- Leads a hose on and off a reel, so that it winds between the flanges.
- Datum: the reel's axis, at the middle of the drum. The guide stands upright, 216 mm behind it.
- It is carried by a 20 mm stainless upright, whose top ends 107 mm below the axis.
- The flange rims leave 173 mm between them. The wound hose reaches 200 mm from the axis.
- Hoses of 17 and 25 mm run through, with their end fittings, and rub on it daily.
- A user's sideways tug: 200 N at any height.
- Wet, with detergent.
- 600 a year.

A hose wants a smooth, round edge on every side, so the guide is a closed loop of round rod. Since rubbing would strip paint, it is 304 stainless, bent on a rod bender and passivated.

The loop measures 130 x 235 mm between rod centres, which leaves an opening of 118 x 223 mm for the hose and its fittings. At 142 mm over the rod it is narrower than the gap between the rims, so it leads the hose inside them, and it clears the wound hose by 10 mm.

A 200 N tug at the top bar gives 47,000 Nmm at the foot. Shared by the two sides of the loop, that is about 140 MPa in 12 mm rod. In 10 mm rod it would be about 240 MPa, above the 190 MPa yield.

The corners have a 12 mm inside radius. The rod's two ends stop 20 mm apart in the bottom bar and are welded to the upright between them.

CAD program (CadQuery, mm):

```python
"""Hose guide.

The origin is the middle of the bottom bar, 216 mm behind the reel's axis and
113 mm below it; y runs along that axis and z points up. GUIDE_TOP and GUIDE_LOW
are heights of the rod's centre above the ground.
"""

import cadquery as cq

GUIDE_W = 130
GUIDE_TOP = 1300
GUIDE_LOW = 1065
GUIDE_D = 12
STAY_D = 20

GUIDE_H = GUIDE_TOP - GUIDE_LOW
radius = 18

path = (
    cq.Workplane("YZ")
    .moveTo(-STAY_D / 2, 0)
    .lineTo(-GUIDE_W / 2 + radius, 0)
    .tangentArcPoint((-GUIDE_W / 2, radius), relative=False)
    .lineTo(-GUIDE_W / 2, GUIDE_H - radius)
    .tangentArcPoint((-GUIDE_W / 2 + radius, GUIDE_H), relative=False)
    .lineTo(GUIDE_W / 2 - radius, GUIDE_H)
    .tangentArcPoint((GUIDE_W / 2, GUIDE_H - radius), relative=False)
    .lineTo(GUIDE_W / 2, radius)
    .tangentArcPoint((GUIDE_W / 2 - radius, 0), relative=False)
    .lineTo(STAY_D / 2, 0)
    .wire()
)

result = (
    cq.Workplane("XZ", origin=(0, -STAY_D / 2, 0))
    .circle(GUIDE_D / 2)
    .sweep(path)
)
```
